- Carrier for three brass blades at the top of a drill's grip, where a battery pack plugs in from below.
- Datum: the blades' shoulder plane, z = 0, and the pack's centre line; x forward, y sideways.
- Blades, flat along x, at (-5, -9), (-5, 9) and (10, 0). Below z = 0 they are 6.3 mm wide and 0.8 thick. Above it each has a stem 4.4 mm wide, with barbs 4.9 mm wide between z = 1.5 and 3; wires are soldered at z = 6.3.
- The housing halves close round it: x from -14.2 to 18.2, y to ±13.1, roof at z = 4.15. Ledges reach in to y = ±11.5, with their top at z = 1.35.
- The pack's top comes to z = -0.3.
- A few newtons on each blade at every plugging, up and down; 25 A, warm.
- 300,000 a year.

It has to insulate, stay stiff when warm blades tug at it, and hold barbs: glass-filled nylon, PA6-GF30, moulded.

The block is a plate of 32 × 26 mm, 4 mm thick, which the two housing halves trap without screws. Its lower 1.5 mm is narrower, 22.6 mm, so the upper part forms a flange over the ledges. Pulling the pack out loads the flange; pushing it in loads the roof.

Each blade goes up through a slot of 4.46 × 0.76 mm until its shoulders meet the underside. The slot is 0.04 mm tight on the thickness, and the barbs bite 0.2 mm into each end, so a blade can't be drawn out with the pack. The shoulders take the push when the pack goes in.

A pocket 2 mm deep in the top thins the middle, where nothing is held, and saves 0.6 g of nylon. It leaves the wall uneven, 2 mm in the middle and 4 mm round it, so the plate may bow a little as it cools: try the first mouldings in the housing for that. About 2 mm of nylon remains round the slots.

The model, in CadQuery:

```python
"""Terminal block."""

import cadquery as cq

BLADES = [(-5, -9), (-5, 9), (10, 0)]
BLADE_T = 0.8

base = (
    cq.Workplane("XY", origin=(2, 0, 0))
    .rect(32, 22.6)
    .extrude(1.5)
    .edges("|Z")
    .fillet(1)
)
top = (
    cq.Workplane("XY", origin=(2, 0, 1.5))
    .rect(32, 26)
    .extrude(2.5)
    .edges("|Z")
    .fillet(1)
)
slots = (
    cq.Workplane("XY")
    .pushPoints(BLADES)
    .rect(2 * 2.23, BLADE_T - 2 * 0.02)
    .extrude(4)
)
pocket = (
    cq.Workplane("XY", origin=(-3.25, 0, 4))
    .placeSketch(cq.Sketch().rect(17.5, 13).vertices().fillet(1))
    .extrude(-2, taper=2)
)

result = base.union(top).cut(slots).cut(pocket)
```
